This is the removable front of a low voltage instrument room, one per 375 mm bay, with similar covers alongside. Take x from the bay's centre line and z from the top of the drive cover below, at its rear edge; toward the front that top falls 2.1 mm.

The room's rear wall is 122 mm behind the cover's front. Along one edge of the bay a frame flange stands 1.9 mm in front of it. At the top, a lid flange 361 mm wide hangs from z 330.5 down to 282.5, its face 120.4 mm in front of that wall, with M4 threads at x ±117.5, z 295.5. A separate instrument panel will be welded to the cover's back. It carries a 1.4 kg relay with a 176 × 222 mm bezel centred at x 51.5, z 125.5, and a test block, 52 × 75 mm, at x −75.5, z 68.5; both bezels must show. Some bays get a blank panel instead. The cover closes the room's sides too, against tools over 2.5 mm. It's indoor equipment, 1,200 covers a year.

One folded tray does the front and both sides. I use 1.52 mm DC01, laser cut and bent, then powder coated after the panel is welded in. At 1,200 a year that needs no press tool.

The tray is 367 mm wide, which leaves 8 mm to the next cover in a 375 mm bay and 1.5 mm each side of the lid's flange. Its sides are 120 mm deep: one ends 1.9 mm short of the rear wall, the other on the frame's flange. The top edge stays unfolded so that the cover slides over the lid's flange, where two M4 screws in 4.5 mm holes hold it.

A single opening, 292 × 227 mm, shows both instruments. It clears the relay's bezel by 2 mm above and 3 mm below. The same opening takes the blank panel, so one cover serves both kinds of bay.

Only 10 mm of front remains under the opening. The foot is therefore folded back 12 mm, and the welded panel stiffens that strip further.

The bare tray wouldn't keep out a 2.5 mm tool at its lower edge: it leaves 3.4 mm open under the foot, and 4.5 to 6.5 mm under the sides. I close these gaps with solid EPDM strips, glued on after coating. The one under the foot is 2 mm thick, 8 mm wide and 360 mm long, and leaves 1.6 mm at most. Inside each side goes one 5 mm thick, 15 mm high and 108 mm long, from the foot's flange to the rear edge. It reaches down to z 0, so it meets the drive cover at the rear and leaves 1.9 mm at its front end. It's 5 mm thick to reach past that cover's rounded end, over the flat of its top. The widest gap left is 2.1 mm, at the tray's folded corners between foot and sides.

The model, in FreeCAD:

```python
"""Breaker cover.

Here x runs from the bay's left edge, 187.5 mm left of its centre line, and z up from the floor, 1349.5 mm below the brief's zero.
y runs back, and the cover's front lies at -100.
"""

import FreeCAD as App
import Part
from FreeCAD import Vector

SKIN = 1.52
CLEAR = {3: 3.4, 4: 4.5, 5: 5.5, 6: 6.6, 8: 9, 10: 11, 12: 13.5}
BAY = 375
MID = BAY / 2
TOP = 1680
FRAME_Y, FACE_Y = 20, -100  # the sides' rear edges, and the cover's front
COVER_W, COVER_FOOT_Z, COVER_SCREW_U, COVER_SCREW_Z = 367, 1351, 117.5, 1645
HIGH_OPENING = (292, 227, 1474.5)


def middle(span):
    return (span[0] + span[1]) / 2


def about(centre, width):
    return (centre - width / 2, centre + width / 2)


def block(xs, ys, zs, r, centres):
    """A box with radius r on the edges that have these centres."""
    box = Part.makeBox(xs[1] - xs[0], ys[1] - ys[0], zs[1] - zs[0], Vector(xs[0], ys[0], zs[0]))
    edges = [e for e in box.Edges if any((e.CenterOfMass - Vector(*c)).Length < 1e-4 for c in centres)]
    return box.makeFillet(r, edges)


def channel(xs, ys, zs, r):
    """A block with its two upright front edges rounded."""
    return block(xs, ys, zs, r, [(x, ys[0], middle(zs)) for x in xs])


def foot(xs, ys, zs, r):
    """A block with its lower front edge rounded."""
    return block(xs, ys, zs, r, [(middle(xs), ys[0], zs[0])])


opening = HIGH_OPENING
t = SKIN
left, right = about(MID, COVER_W)

# Face and side flanges, inner radius t
cover = channel((left, right), (FACE_Y, FRAME_Y), (COVER_FOOT_Z + 2 * t, TOP), 2 * t)
cover = cover.cut(channel((left + t, right - t), (FACE_Y + t, FRAME_Y + 1), (COVER_FOOT_Z, TOP + 1), t))

# Bottom flange, between the side bends; the EPDM strips under it and inside the sides are glued on later, and aren't drawn
flange = foot((left + 2 * t, right - 2 * t), (FACE_Y, FACE_Y + 12), (COVER_FOOT_Z, COVER_FOOT_Z + 3 * t), 2 * t)
flange = flange.cut(foot((left, right), (FACE_Y + t, FACE_Y + 13), (COVER_FOOT_Z + t, COVER_FOOT_Z + 4 * t), t))
cover = cover.fuse(flange).removeSplitter()

# Breaker opening
xs, ys, zs = about(MID, opening[0]), about(FACE_Y, 8), about(opening[2], opening[1])
cover = cover.cut(block(xs, ys, zs, 1, [(x, middle(ys), z) for x in xs for z in zs]))

# Screw holes
for s in (-1, 1):
    start = Vector(MID + s * COVER_SCREW_U, FACE_Y - 4, COVER_SCREW_Z)
    cover = cover.cut(Part.makeCylinder(CLEAR[4] / 2, 8, start, Vector(0, 1, 0)))

result = cover
Part.show(result)
```
